A 10 kg battery in a plastic case rides in an open carrier under a small robot cart. Behind it stands an aluminium post, and the battery must not slide back and knock against it.
- Gap between the battery's flat rear face and the post: 12 mm.
- Post: 60 mm wide. Two 4.5 mm holes run through its 25 mm depth, 30 mm apart, level, centred on its width. M4 x 35 screws with 0.8 mm washers come through them from the far side.
- The battery's top edge is 40 mm above the holes.
- Push in a hard stop: up to 120 N, repeated daily.
- The battery is lowered past this piece when it is taken out, so it must not snag or scratch.
- Damp, with some fertiliser. 30 pieces a year.

Acetal is softer than the post, slides well and hardly takes up water, so it suits a face that the battery rubs past. The block is cut from 12 mm plate. Such plate comes about 0.3 to 1.5 mm too thick for the gap, so the side towards the post is milled until the block measures 12 mm, +0/−0.3.

It is 60 mm wide, like the post, and 30 mm high, with 4 mm corners. These round only its outline: left square, the edges of the face towards the battery could snag or scratch the case as it moves down or up past them, so they have a 2 mm chamfer all round. Centred on the holes, its top stays 25 mm below the battery's edge. The 120 N spread over the 56 x 26 mm that the chamfer leaves is under 0.1 MPa, so neither the case nor the block is marked.

Two M4 threads are cut straight into the plastic, 30 mm apart. The screws reach 35 − 25 − 0.8 = 9.2 mm into it. That is ample for a part that is only pressed against its post, and leaves 2.8 mm between screw tip and battery. No screw head faces the case.

The model, in OpenSCAD:

```openscad
// Battery buffer, drawn lying down: the side against the post is z = 0, and y points up once it is fitted.
//
// The origin lies midway between the holes.

$fn = 96;
eps = 0.01;

SIDES = [1, -1];
CASTOR_Y = 289;
BEAM_W = 110;
BUSH_FLANGE = 1;
BATTERY = [260, 240, 140];
BATTERY_Y = 76;
BATTERY_REAR = BATTERY_Y + BATTERY[1] / 2;
HANGER_W = 60;
HANGER_T = 25;
HANGER_Y = CASTOR_Y - BEAM_W / 2 - BUSH_FLANGE;
BUFFER_H = 30;
BUFFER_T = HANGER_Y - HANGER_T - BATTERY_REAR;
BUFFER_SCREW_X = 15;
CORNER_R = 4;
CHAMFER = 2;

module corner() {
    cylinder(r = CORNER_R, h = BUFFER_T - CHAMFER);
    translate([0, 0, BUFFER_T - CHAMFER])
        cylinder(r1 = CORNER_R, r2 = CORNER_R - CHAMFER, h = CHAMFER);  // the battery rubs past this face
}

module buffer() {
    difference() {
        hull()
            for (x = SIDES, y = SIDES)
                translate([x * (HANGER_W / 2 - CORNER_R), y * (BUFFER_H / 2 - CORNER_R), 0])
                    corner();
        for (side = SIDES)
            translate([side * BUFFER_SCREW_X, 0, -eps])
                cylinder(r = 2, h = BUFFER_T + 2 * eps);  // M4
    }
}

buffer();
```
